An inline filter sits in the hose between a vacuum pump and its tool. Anyone passing must see at a glance how dirty the paper is. Two of this part, exactly alike, make the housing: the second is turned 180° about the long axis of the joint face. That makes 8,000 a year for 4,000 pumps.

The datum is the centre of the joint face. A pleated paper pack, 58 × 42 × 28 mm, lies half in each part and is potted in all round. On the axis, 44 mm from the joint face, a hose fitting seats with a 21 mm collar. Its male G3/8 thread reaches 10 mm in.

Inside there is up to 0.85 bar of vacuum, for hours on end. About 5 litres of dry air pass each second. The joint must be airtight and need not open again. The filter hangs on its hoses indoors, at 5 to 40 °C.

Dirt has to show through the wall, and the wall has to stand steady vacuum, so I mould the shell in clear polycarbonate. The side walls are 2 mm thick and the sloping roof 2.4 to 2.6 mm. Taken as a flat plate held at its edges, the roof sees 0.44 × 0.085 MPa × 42² / 2.4² = 11 MPa, which polycarbonate can carry for long periods.

The room inside is 58 × 42 mm and 14 mm deep, half the paper pack. The roof rises towards a round spout, whose last 12 mm are threaded G3/8 by a core that unscrews. Over 2 mm of wall remains outside the thread. The plain bore behind the thread narrows from 16.7 mm at the room to 16.1 mm at the thread, so that the room's core forms it and the unscrewing core forms only the thread. With the taper the other way round, the bore can't be moulded: it traps a core drawn inwards, and the thread's crests, 15 mm across, trap one drawn outwards.

The halves are welded. A ridge 0.6 mm wide and 0.3 mm high runs along half of the joint face and melts into the other shell. When the second shell is turned over, the two ridges complete the ring, so one mould makes both halves. Two pegs and two sockets line them up. They sit on 5 mm flanges along the long sides, outside the sealed room.

CAD program (FreeCAD, mm):

```python
"""Filter shell."""

import math

import FreeCAD as App
import Part
from FreeCAD import Vector

G38 = (16.662, 1.337, 15.25)
WALL = 2.5
DRAFT = 0.6  # moulded sides lean
SHELL_W, SHELL_H, SHELL_L, SHELL_ROOF, SHELL_RIM, SHELL_WALL, SPOUT_D, SPOUT_END = 62, 46, 16, 21, 5, 2, 21, 44
DIRECTOR_W, DIRECTOR_H, SHELL_ROOT_R = 0.6, 0.3, 1.2


def outline(z, *corners):
    """A closed wire at height z, from square corners (x, y, radius)."""
    points = [Vector(x, y, z) for x, y, r in corners]
    bends = []
    for i, (x, y, r) in enumerate(corners):
        p = points[i]
        u = (points[i - 1] - p).normalize()
        v = (points[(i + 1) % len(points)] - p).normalize()
        bends.append((p + u * r, p + (u + v) * (r * (1 - math.sqrt(0.5))), p + v * r))
    edges = []
    for i, (start, middle, end) in enumerate(bends):
        edges.append(Part.LineSegment(bends[i - 1][2], start).toShape())
        if corners[i][2] > 0:
            edges.append(Part.Arc(start, middle, end).toShape())
    return Part.Wire(edges)


def rounded_rectangle(w, h, r, z):
    x, y = w / 2, h / 2
    return outline(z, (x, -y, r), (x, y, r), (-x, y, r), (-x, -y, r))


def shell_form(inset):
    """One half of the inline filter as a solid, without its rim and spout."""
    sections = []
    for z, w, h in ((0, SHELL_W, SHELL_H), (SHELL_L - inset, SHELL_W - 0.3, SHELL_H - 0.3), (SHELL_ROOF - inset, SPOUT_D + 2, SPOUT_D + 2)):
        sections.append(rounded_rectangle(w - 2 * inset, h - 2 * inset, 2.5 - inset / 2, z))
    form = Part.makeLoft(sections, True, True)
    if inset:
        root = [e for e in form.Edges if all(abs(v.Z - SHELL_L + inset) < 0.01 for v in e.Vertexes)]
        form = form.makeFillet(SHELL_ROOT_R, root)
    return form


def spout_bore():
    r = G38[0] / 2  # ISO 228 G3/8
    bottom = SHELL_ROOF - SHELL_WALL
    lead = Part.makeCone(r, r - 0.3, SPOUT_END - 12 - bottom, Vector(0, 0, bottom))  # widens towards the room, whose core forms it
    return lead.fuse(Part.makeCylinder(r, 12, Vector(0, 0, SPOUT_END - 12)))


def director_outline(z, inset):
    """Half a frame, open towards -y."""
    x, y = (SHELL_W - 1) / 2, (SHELL_H - 1) / 2
    xo, yo, ro = x - inset, y - inset, 2 - inset
    xi, yi, ri = x - DIRECTOR_W + inset, y - DIRECTOR_W + inset, 2 - DIRECTOR_W + inset
    return outline(
        z,
        (xi, inset, 0), (xo, inset, 0), (xo, yo, ro), (-xo, yo, ro),
        (-xo, inset, 0), (-xi, inset, 0), (-xi, yi, ri), (xi, yi, ri),
    )


lean = WALL * math.tan(math.radians(1))
rim_w, rim_h = SHELL_W + 1, SHELL_H + 2 * SHELL_RIM
rim = Part.makeLoft([
    rounded_rectangle(rim_w, rim_h, 2, 0),
    rounded_rectangle(rim_w - 2 * lean, rim_h - 2 * lean, 2 - lean, WALL),
], True, True)

spout_r, spout_l = SPOUT_D / 2 + 0.2, SPOUT_END - SHELL_ROOF
spout = Part.makeCone(spout_r, spout_r - spout_l * math.tan(math.radians(DRAFT)), spout_l, Vector(0, 0, SHELL_ROOF))

# the side walls stand proud of the roof
lean = 1.8 * math.tan(math.radians(2))
x, y = SHELL_WALL / 2, (SHELL_H - 5) / 2
side = Part.makeWedge(-x, 0, -y, -y + lean, -x + lean, x, 1.8, y, y - lean, x - lean)
side = side.rotated(Vector(0, 0, 0), Vector(1, 0, 0), 90)
side_x = (SHELL_W - SHELL_WALL - 0.6) / 2
sides = [side.translated(Vector(sx, 0, SHELL_L)) for sx in (-side_x, side_x)]

shell = shell_form(0).fuse(rim).removeSplitter()
shell = shell.fuse(spout).removeSplitter()
shell = shell.multiFuse(sides).removeSplitter()
shell = shell.cut(shell_form(SHELL_WALL))
shell = shell.cut(spout_bore()).removeSplitter()

director = Part.makeLoft([
    director_outline(0, 0),
    director_outline(-DIRECTOR_H, DIRECTOR_H * math.tan(math.radians(30))),
], True, True)
shell = shell.fuse(director)

pin_x, pin_y = (SHELL_W - 12) / 2, (SHELL_H + SHELL_RIM) / 2
for px in (-pin_x, pin_x):
    shell = shell.fuse(Part.makeCone(0.9, 1, 1.2, Vector(px, pin_y, -1.2)))
    shell = shell.cut(Part.makeCone(1.1, 1, 1.5, Vector(px, -pin_y, 0)))

result = shell.removeSplitter()
Part.show(result)
```
